An 11 kg running robot is picked up by this piece and, in a forward fall, lands on it. It stands on the flat torso top, whose centre is the datum (x forward, z up), with M4 threads at x = −15 and 13, y = ±34 mm. An 18 mm foam pad is bonded to its front; the pad's own front must reach x = 104, with its middle at z = 40. The neck stands between, within y = ±19, and the head's hood hangs above from z = 65, as far forward as x = 76. A snatch pulls up with 225 N, and a fall pushes back with 3 kN through the pad. We need 100 a year, with room for fingers behind the grip.

The fall decides everything: 3 kN is over ten times the lifting load. I mill a U in one piece from 7075, with no joints to work loose, and anodise it black.

The bar's front face lies at x = 86, behind the pad. The bar is 10 mm deep and 16 mm high. Taken as a beam over the 68 mm between arm middles, the spread load bends it with 25.5 N m, about 100 MPa.

Two arms, 14 mm wide, run down and back at 29° to long feet. Each foot has two M4 screws 28 mm apart. It is 14 mm high at the front screw, next to the arm, and drops to 6 mm at the rear one. I expect the highest stress here, some 280 MPa and more at the holes, which a drop test must confirm.

Between the arms 54 mm stay open, clear of the neck and enough for three fingers. Edges along the grip are rounded to 2.5 mm.

The model, in build123d:

```python
"""Handle."""

import math
from build123d import *

CLEAR = {2: 2.2, 2.5: 2.7, 3: 3.4, 4: 4.5}
TORSO_W = 88
FRAME_HALF = 25
HANDLE_Y, HANDLE_W, HANDLE_T, HANDLE_LEAN = 34, 14, 16, 29
HANDLE_R, HANDLE_INNER_R, HANDLE_EDGE = 17, 12, 2.5
HANDLE_TIP, HANDLE_Z, HANDLE_BAR, HANDLE_PAD = 104, 40, 10, 18  # to the pad's front and its middle; depths of bar and pad
HANDLE_HEEL, HANDLE_ROOT, HANDLE_LAND = 6, 14, 7  # the heights of its feet under the screws, and the flat beside each
HANDLE_SCREWS = [(x, y) for x in (-15, 13) for y in (-HANDLE_Y, HANDLE_Y)]
Z = Vector(0, 0, 1)
DOWN = (Align.CENTER, Align.CENTER, Align.MAX)


def spots(out, points):
    """Places on a face that looks along out."""
    return Locations(*[Plane(p, z_dir=out).location for p in points])


def bore(d, depth):
    Cylinder(d / 2, depth, align=DOWN, mode=Mode.SUBTRACT)


def handle_outline():
    with BuildSketch() as outline:
        RectangleRounded(2 * HANDLE_TIP, 2 * HANDLE_Y + HANDLE_W, HANDLE_R)
        RectangleRounded(2 * (HANDLE_TIP - HANDLE_PAD - HANDLE_BAR), 2 * HANDLE_Y - HANDLE_W, HANDLE_INNER_R, mode=Mode.SUBTRACT)
    return outline.sketch


face, low, high = HANDLE_TIP - HANDLE_PAD, HANDLE_Z - HANDLE_T / 2, HANDLE_Z + HANDLE_T / 2
(heel, _), (root, _) = HANDLE_SCREWS[::2]
end, toe, knee, run = heel - HANDLE_LAND, FRAME_HALF - 3, root + HANDLE_LAND, 1 / math.tan(math.radians(HANDLE_LEAN))
with BuildPart() as part:
    with BuildSketch(Plane.XZ) as side:
        Polygon((end, 0), (toe, 0), (toe + low * run, low), (face, low), (face, high), (knee + (high - HANDLE_ROOT) * run, high),
                (knee, HANDLE_ROOT), (root - HANDLE_LAND, HANDLE_ROOT), (root - HANDLE_LAND - (HANDLE_ROOT - HANDLE_HEEL) * run, HANDLE_HEEL), (end, HANDLE_HEEL), align=None)
        fillet(side.vertices().filter_by(lambda v: end < v.X < face), 8)
    extrude(amount=TORSO_W, both=True)
    extrude(handle_outline(), amount=2 * high, mode=Mode.INTERSECT)
    walls = [f for f in part.faces() if abs(f.normal_at().Z) < 1e-6]
    fillet([e for f in walls for e in f.edges() if abs(e.tangent_at().Z) < 0.9 and end + 0.1 < e.center().X < face - 0.1], HANDLE_EDGE)
    with spots(Z, [(*p, HANDLE_ROOT) for p in HANDLE_SCREWS]):
        bore(CLEAR[4], HANDLE_ROOT)

result = part.part
```
